- Joins the upright fin post to the rear end of the body rod of a 3 g flapping aircraft.
- Datum: the rod's axis, at its rear end.
- Rod: 0.7 mm diameter, running forward from the datum.
- Fin post: 0.5 mm thick, in the vertical centre plane. Its foot stands on top of the rod, 0.35 mm above the axis, from 0 to 5.9 mm forward.
- The tailplane passes overhead; stay under 2.9 mm above the axis.
- Side load on the fin: 0.01 N, 20 mm above the rod.
- The underside touches a hard floor at every landing.
- Every milligram counts at the tail.
- Five a year, used indoors.

The rod and the post meet at right angles with almost no contact area, so the sleeve has to grip both. It is printed in resin: a round bore that opens into a fork is simple to print, and five a year pay for no mould. It stands on its end in the printer, so that bore and fork drain.

The bore is 0.75 mm and the fork 0.55 mm wide, each with 0.05 mm for glue. The sleeve is 5.9 mm long, the full length of the post's foot. The cheeks rise to 1.5 mm above the axis and so hold the lowest 1.15 mm of the post. The side load makes 0.01 × 20 = 0.2 N·mm, which puts about 1 MPa into the thinnest wall, 0.425 mm beside the bore.

Outside it is 1.6 mm wide, with a round belly that lands on the floor. Small chamfers on the cheeks' top edges lead the post in.

The part in build123d (millimetres):

```python
"""Tail sleeve. The fin post stands on the rod between its two cheeks."""

from build123d import *

GLUE = 0.05  # play for glue, in the bore's diameter and the fork's width
LEAD_IN = 0.1  # chamfer on the cheeks' top edges
ROD_D = 0.7
ROD_TAIL = -78
SLEEVE_W = 1.6
FORK_TOP = 1.5
FIXED_T = 0.5
FIN_X = -77
FIXED_W = 4.9
POST_FRONT = FIN_X + FIXED_W

with BuildPart() as sleeve:
    with BuildSketch(Plane.YZ):
        Circle(SLEEVE_W / 2)
        Rectangle(SLEEVE_W, FORK_TOP, align=(Align.CENTER, Align.MIN))
        Circle((ROD_D + GLUE) / 2, mode=Mode.SUBTRACT)
        Rectangle(FIXED_T + GLUE, FORK_TOP, align=(Align.CENTER, Align.MIN), mode=Mode.SUBTRACT)
    extrude(amount=POST_FRONT - ROD_TAIL)
    chamfer(sleeve.edges().filter_by(Axis.X).group_by(Axis.Z)[-1], LEAD_IN)

result = sleeve.part
```
